Design the lower half of a plotter's carriage, 1,000 a year. Measured from its centre, four ball bushes, 15 mm in diameter and 24 long, lie along X at (±21, ±36), with their axes 5.5 mm above the floor's upper face. Each is pressed down at its middle with 140 N by a second bush that crosses it, and pushed across its axis with up to 104 N. The bushes must stay in line with their rods. Four spacers with 4.47 mm spigots, 1.6 mm long and tapped M3, stand at (±36.5, ±46.5), and fix the upper half square to this one. Four belt idlers stand on M3 screws at (±10.47, ±10.47). The belt leaves at front and rear, its lower edge 10 mm above the floor.

The bushes need a seat that centres them and springs a little, so I use 2 mm 5052 sheet with a window under each. At 10.2 mm wide, a 15 mm bush sinks 2 mm and rests on two edges, with its axis 5.5 mm up.

Sheet that bends under 140 N could tilt a bush on its rod. Each window is therefore widened to 11.2 mm toward its ends, which leaves lands 6 mm long in the middle, right under the load.

The floor is 87 x 107 mm. Front and rear edges fold up into lips, 10 mm high overall, which stiffen it across. They end 8 mm above the floor, 2 mm below the belt.

The blank is laser-cut and folded, and the lands are milled afterwards, because they set the rods' height. The spigots sit in 4.5 mm H7 holes. These end only 0.75 mm from the bends, and folding would pull them out of shape, so the laser cuts them at 4 mm, and they are opened and reamed after folding, in one clamping with the lands. The idler screws pass through 3.4 mm holes.

The part in build123d (millimetres):

```python
"""Carriage tray. The inside of its floor is z = 0."""

import math
from build123d import *

CLEAR = {2: 2.2, 3: 3.4, 4: 4.5, 5: 5.5}
X_ROD_Y = 36
BELT_PITCH = 2
BELT_BACK = 0.376
PULLEY_TEETH = 16
PULLEY_R = PULLEY_TEETH * BELT_PITCH / (2 * math.pi)
IDLER_BEARING = (3, 5.2, 10, 4)  # F623ZZ
IDLER_R = IDLER_BEARING[2] / 2 + BELT_BACK
IDLER_AT = PULLEY_R + IDLER_R
Y_ROD_X = 21
CARRIAGE_W, CARRIAGE_L, CARRIAGE_T, CARRIAGE_LIP = 87, 107, 2, 10
SPIGOT_SEAT = 4.5
CORNER_X, CORNER_Y = 36.5, 46.5
WINDOW_W, WINDOW_L, WINDOW_R = 10.2, 25, 0.8  # a bush sinks 2 into its window
LAND_L, RELIEF_W = 6, 11.2  # the tray bears an X bush only under the crossing, so that it can spring without cocking the bush on its rod
SIDES = (-1, 1)


def grid(x, y):
    """Four points, x and y to each side of the middle."""
    return [(i * x, j * y) for j in SIDES for i in SIDES]


def walk(start, heading, steps):
    """The legs (run, x, y, heading, length, curvature) of a line. A step is a length, or (radius, degrees to the left)."""
    legs, run, (x, y), way = [], 0, start, math.radians(heading)
    for step in steps:
        length, curve = (step[0] * abs(math.radians(step[1])), math.copysign(1 / step[0], step[1])) if isinstance(step, tuple) else (step, 0)
        legs.append((run, x, y, way, length, curve))
        run += length
        x, y, way = pose(legs[-1:], run)
    return legs


def pose(legs, s):
    """Point and heading at the run s."""
    run, x, y, way, _, curve = next((leg for leg in legs if s <= leg[0] + leg[4]), legs[-1])
    half = curve * (s - run) / 2
    chord = 2 * math.sin(half) / curve if curve else s - run
    return x + chord * math.cos(way + half), y + chord * math.sin(way + half), way + 2 * half


def spot(legs, s, left=0.0):
    x, y, way = pose(legs, s)
    return x - left * math.sin(way), y + left * math.cos(way)


def length_of(legs):
    return legs[-1][0] + legs[-1][4]


def beside(legs, left):
    """Edges that run beside the line."""
    three = [([spot(legs, run + length * f, left) for f in (0, 0.5, 1)], curve) for run, _, _, _, length, curve in legs]
    return [Edge.make_three_point_arc(*p) if curve else Edge.make_line(p[0], p[2]) for p, curve in three]


def band(legs, t):
    """The face of thickness t about the line."""
    ends = [Edge.make_line(spot(legs, s, t / 2), spot(legs, s, -t / 2)) for s in (0, length_of(legs))]
    face = Face(Wire(beside(legs, t / 2) + beside(legs, -t / 2) + ends))
    return face if face.normal_at().Z > 0 else -face


def channel(width, lip, t, radius=None):
    """A U of bent sheet that opens to +y, its floor's inside on y = 0; the inner radius is t, unless given."""
    outer = (radius or t) + t
    bend = (outer - t / 2, 90)
    return band(walk((-(width - t) / 2, lip - t), -90, [lip - outer, bend, width - 2 * outer, bend, lip - outer]), t)


X_BUSHES = grid(Y_ROD_X, X_ROD_Y)
CORNERS, IDLERS = grid(CORNER_X, CORNER_Y), grid(IDLER_AT, IDLER_AT)


def windows(places, turn, left_on=0):
    with BuildSketch() as sketch, Locations(*places):
        RectangleRounded(WINDOW_W - 2 * left_on, WINDOW_L - 2 * left_on, WINDOW_R, rotation=turn)
    return sketch.sketch


def tray_windows(left_on=0):
    """Wider toward both ends, which leaves a land in the middle of each side."""
    with BuildSketch() as sketch:
        add(windows(X_BUSHES, 90, left_on))
        with Locations(*X_BUSHES), GridLocations((WINDOW_L + LAND_L) / 2, 0, 2, 1):
            RectangleRounded((WINDOW_L - LAND_L) / 2, RELIEF_W, WINDOW_R)
    return sketch.sketch


with BuildPart() as tray:
    with BuildSketch(Plane.YZ):
        add(channel(CARRIAGE_L, CARRIAGE_LIP, CARRIAGE_T))
    extrude(amount=CARRIAGE_W / 2, both=True)
    with BuildSketch():
        add(tray_windows())
        with Locations(*CORNERS):
            Circle(SPIGOT_SEAT / 2)
        with Locations(*IDLERS):
            Circle(CLEAR[3] / 2)
    extrude(amount=-CARRIAGE_T, mode=Mode.SUBTRACT)

result = tray.part
```
